- Carries the drive for a robot's tool axis from a belt pulley outside the wrist to a bevel gear inside. 400 a year.
- Datum: the wrist centre, z outward along the shaft.
- Bevel gear: bore 10 mm, back face at z = 29, M4 set screw at z = 24. Its teeth push at a mean radius of 12.5 mm, at z = 12.5. The shaft may reach in to z = 10.
- Two ball bearings, 15 × 28 × 7, at z = 29 to 36 and 51 to 58.
- Between them, a lip seal for a 15 mm shaft keeps the gear's grease from the belt.
- Pulley: bore 14 mm, z = 67 to 88, for a 5 × 5 × 16 key; the belt's middle is at z = 73.5.
- The shaft goes in from the pulley's side, with bearings and seal in place.
- Load: 3.8 N m at peak, belt pull 400 N, about 3,000 rpm.

The diameters step up from gear to pulley: 10, 15, then a collar of 19. The shaft can thus be pushed in through both bearings and the seal until the collar meets the outer bearing. The pulley's 14 mm seat follows beyond it. A cone at the start of the 15 mm journal opens the seal's lip without cutting it.

C45 is ample. The 10 mm gear seat is the weakest in torsion: 16 × 3,800/(π × 10³) = 19 MPa, and a little more across the set screw's flat. The belt bends the journal at the outer bearing with 400 N × 19 mm, or 23 MPa. The gear's teeth bend the shaft hardest: they push with 3,800/12.5 = 304 N, 16.5 mm from the shoulder at z = 29, which makes 51 MPa in the 10 mm seat. The sharp corner there about doubles it, still well under the 250 MPa or so that C45 bears in reversed bending.

It is turned from 20 mm bar, 76 mm long. The journal is ground, for the lip and the bearings. Grinding alone isn't enough for the lip: it runs at 2.4 m/s, and would wear a groove in plain C45 of about 200 HB. So the journal is induction hardened to at least 45 HRC between the bearings, from z = 36 to 51, before it is ground. A 3 mm deep keyway drives the pulley, and a flat 0.5 mm deep gives the gear's set screw a seat, so that it can't slip round or raise a burr that jams the gear.

The part in CadQuery (millimetres):

```python
"""J6 drive shaft."""

import cadquery as cq

LEAD_IN = 0.5  # chamfer on bores and turned edges

MOTOR_SHAFT = 14  # 400 W, J4 to J6
MOTOR_KEY = 5  # width
MOTOR_KEY_H = 2  # above the shaft
FORE_Y = 58
SHAFT_BEARING = (15, 28, 7)
SHAFT_CONE = (2.2, 1)
MITRE_BACK = 29
MITRE_BORE = 10
MITRE_TIP = 12
MITRE_SET = 24
KEY_L = 16
PULLEY_L = 21
PULLEY_GAP = 9
SHAFT_KEY = (MOTOR_SHAFT / 2 + MOTOR_KEY_H - MOTOR_KEY, 0, FORE_Y + PULLEY_GAP + PULLEY_L / 2)


def drive_shaft_profile():
    """Lies on the J5 axis; z is counted from the wrist centre toward the pulley."""
    gear, journal, stub, collar = MITRE_BORE / 2 - 0.005, SHAFT_BEARING[0] / 2, MOTOR_SHAFT / 2 - 0.005, FORE_Y + PULLEY_GAP
    return [(0, MITRE_TIP), (gear, MITRE_TIP), (gear, MITRE_BACK), (journal - SHAFT_CONE[1], MITRE_BACK), (journal, MITRE_BACK + SHAFT_CONE[0]), (journal, FORE_Y),
            (journal + 2, FORE_Y), (journal + 2, collar), (stub, collar), (stub, collar + PULLEY_L), (0, collar + PULLEY_L)]


set_screw_flat = cq.Workplane("XY", origin=(MITRE_BORE / 2 + 0.5, 0, MITRE_SET)).box(2, MITRE_BORE, 6)
keyway = cq.Workplane("YZ", origin=SHAFT_KEY).slot2D(KEY_L, MOTOR_KEY, 90).extrude(MOTOR_KEY)

# the journal is induction hardened to at least 45 HRC from z = 36 to 51, then ground
shaft = (
    cq.Workplane("XZ")
    .polyline(drive_shaft_profile())
    .close()
    .revolve(360, (0, 0, 0), (0, 1, 0))
    .faces("<Z or >Z")
    .edges()
    .chamfer(LEAD_IN)
    .edges("%CIRCLE")
    .edges(cq.selectors.RadiusNthSelector(-1))  # both rims of the collar
    .chamfer(LEAD_IN)
    .cut(set_screw_flat)
    .cut(keyway)
)

result = shaft
```
